Cover for the rear deck and the electronics tower of a household robot; 200 a year, and tool money is tight.

Datum: floor under the drive axle, y to the rear, z up. The deck plate is 398 mm wide, ends at y = 313 and has its top at z = 250. Supports with M4 threads stand on it with their tops at z = 260, at (±187, 65) and (±150, 285). Two more support the top, at z = 702, x = ±80, y = 56.

Inside are a tray 217 mm wide up to z = 640, a computer whose upper rear edge is at y = 114.5, z = 567, and converters up to y = 207, z = 288. Together they give off up to 100 W. The front fairing ends at y = -9.

A stop and a start button, 16 mm each, go in the top at x = 55 and -55, y = 56. People will hit the stop button hard. Stay within 500 mm of width and y = 350. It must come off to the rear, and be pleasant to touch.

One smooth shell of this size would need a costly injection mould. At 200 a year it is formed from ABS sheet over a single tool, then routed and drilled. Forming asks for draft and soft edges: the sides lean 2.5°, the tower's edges are rounded by 20 mm or more and the deck's rim by 7 mm, and deck and tower meet in a 42 mm flare. The wall is 3 mm on average after forming. The sheet also covers the front of the tool, which is routed away: in all about 3.4 times the footprint, so it starts at about 10 mm, and is blown into a bubble first so that it thins evenly.

The shell starts at y = 40 and is open in front, so once lifted over the deck's edge it draws off rearward. It is 446 mm wide and reaches y = 319, over the deck's edge. The back of the tower slopes in above z = 500 and clears the computer's edge by about 4 mm.

Ten slots of 54 x 4 mm, low in the flanks, let cool air in. Warm air leaves by the 49 mm gap to the front fairing. A 10 mm hole in each flank, at y = 147, z = 408, serves no lead or screw, and should be left out.

The top is at z = 705 and rests on its two supports, each 25 mm from a button, so a blow bends the sheet only a little. The screw holes are 5 mm for M4, as formed sheet varies.

The part in CadQuery (millimetres):

```python
"""Rear cover."""

import math
import cadquery as cq

COVER_WALL = 3
COVER_DRAFT = 2.5
BASE_HALF, BASE_FRONT, BASE_REAR, BASE_CORNER, BASE_WIDE = 200, -300, 314, 52, 446
DECK_LOW, DECK_TOP, COVER_TOP = 244, 250, 263
TOWER_PLAN = [(124, -175, 45), (139, -9, 300), (131, 280, 25)]
TOWER_TOP = 705
TOWER_FLARE = 42
TOWER_EDGE = 20
REAR_SEAM = 40
HOOD_SEAM, HOOD_STEP, HOOD_PORT = 424, 1.2, (147, 408)
HOOD_SIDE = [(225, 200), (182, 500, 30), (102, 592, 30), (97, TOWER_TOP, 24)]
COVER_SCREWS = [(187, 65), (-187, 65), (150, 285), (-150, 285)]
STOP_AT, START_AT = (55, 56), (-55, 56)
COVER_BRACKET_X = 80


def block(ys, zs):
    """A box between two values on Y and Z, wider than the cover."""
    return (
        cq.Workplane("XY")
        .box(600, ys[1] - ys[0], zs[1] - zs[0], centered=(True, False, False))
        .translate((0, ys[0], zs[0]))
    )


def rounded(points, inset=0):
    """A polygon of (x, y) or (x, y, corner radius), moved inward by inset."""
    face = cq.Face.makeFromWires(
        cq.Wire.makePolygon([cq.Vector(*p[:2]) for p in points], close=True)
    )
    for x, y, *radius in points:
        if radius:
            at = cq.Vector(x, y)
            corner = min(face.Vertices(), key=lambda v: (v.Center() - at).Length)
            face = face.fillet2D(radius[0], [corner])
    wire = face.outerWire()
    if inset:
        wire = wire.offset2D(-inset)[0]
    return cq.Sketch().face(wire)


def drafted(points, low, high, inset=0, draft=COVER_DRAFT):
    """A convex plan with rounded corners, narrowing upward."""
    return (
        cq.Workplane("XY", origin=(0, 0, low))
        .placeSketch(rounded(points, inset))
        .extrude(high - low, taper=draft)
    )


def creases(solid, above):
    """The sharp edges of a solid above a height."""
    found = []
    for edge in solid.Edges():
        middle = edge.positionAt(0.5)
        if middle.z <= above:
            continue
        sides = [
            f.normalAt(middle)
            for f in solid.Faces()
            if any(edge.isSame(e) for e in f.Edges())
        ]
        if sides[0].getAngle(sides[-1]) > math.radians(45):
            found.append(edge)
    return found


def base_plan(half, front=BASE_FRONT, rear=BASE_REAR, corner=BASE_CORNER):
    return [(-half, front, corner), (half, front, corner), (half, rear, corner), (-half, rear, corner)]


def tower(inset):
    plan = [*TOWER_PLAN, *((-x, y, r) for x, y, r in reversed(TOWER_PLAN))]
    side = (
        cq.Workplane("YZ")
        .placeSketch(rounded([(-300, 200), *HOOD_SIDE, (-300, TOWER_TOP)], inset))
        .extrude(BASE_HALF, both=True)
    )
    body = drafted(plan, DECK_TOP, TOWER_TOP + 30, inset).intersect(side)
    return body.newObject(creases(body.val(), DECK_TOP + 1)).fillet(TOWER_EDGE - inset)


def fairing_body(inset, past=0):
    """Deck cover and tower, front and rear still in one. A step of 1.2 runs round the tower at z = 424."""
    lower = (
        tower(inset - HOOD_STEP)
        .intersect(block((-400, 400), (0, HOOD_SEAM - 0.4 * inset)))
        .faces(">Z")
        .edges()
        .chamfer(HOOD_STEP - 0.2)
    )
    deck = (
        drafted(
            base_plan(BASE_WIDE / 2 + 0.3, BASE_FRONT - 5, BASE_REAR + 5),
            DECK_LOW - 10,
            COVER_TOP - inset,
            inset,
        )
        .faces(">Z")
        .edges()
        .fillet(7 - inset)
    )
    body = lower.union(tower(inset)).union(deck)
    tops = body.faces("|Z").filter(lambda f: DECK_TOP + 1 < f.Center().z < COVER_TOP + 1)
    top = max(tops.vals(), key=lambda f: f.Area())
    body = body.newObject(top.innerWires()[0].Edges()).fillet(TOWER_FLARE + inset)
    return body.intersect(block((-400, 400), (DECK_LOW - past, TOWER_TOP + 50)))


cover = (
    fairing_body(0)
    .cut(fairing_body(COVER_WALL, 5))
    .intersect(block((REAR_SEAM, 400), (0, TOWER_TOP + 1)))
)

cover_holes = (
    cq.Workplane("XY", origin=(0, 0, COVER_TOP + 0.5))
    .pushPoints(COVER_SCREWS)
    .circle(5 / 2)
    .extrude(-(COVER_WALL + 1))
)

# vents and ports go through both sides of the tower
vents = (
    cq.Workplane("YZ")
    .pushPoints([(85, z) for z in range(312, 345, 8)])
    .slot2D(54, 4)
    .extrude(139, both=True)
)
hood_ports = cq.Workplane("YZ").pushPoints([HOOD_PORT]).circle(10 / 2).extrude(139, both=True)

hood_top = cq.Workplane("XY", origin=(0, 0, TOWER_TOP + 0.5))
button_holes = hood_top.pushPoints([STOP_AT, START_AT]).circle(16 / 2).extrude(-(COVER_WALL + 2))
hood_screws = (
    hood_top.pushPoints([(s * COVER_BRACKET_X, STOP_AT[1]) for s in (1, -1)])
    .circle(5 / 2)
    .extrude(-(COVER_WALL + 1))
)

result = (
    cover.cut(cover_holes)
    .cut(vents)
    .cut(button_holes)
    .cut(hood_ports)
    .cut(hood_screws)
)
```
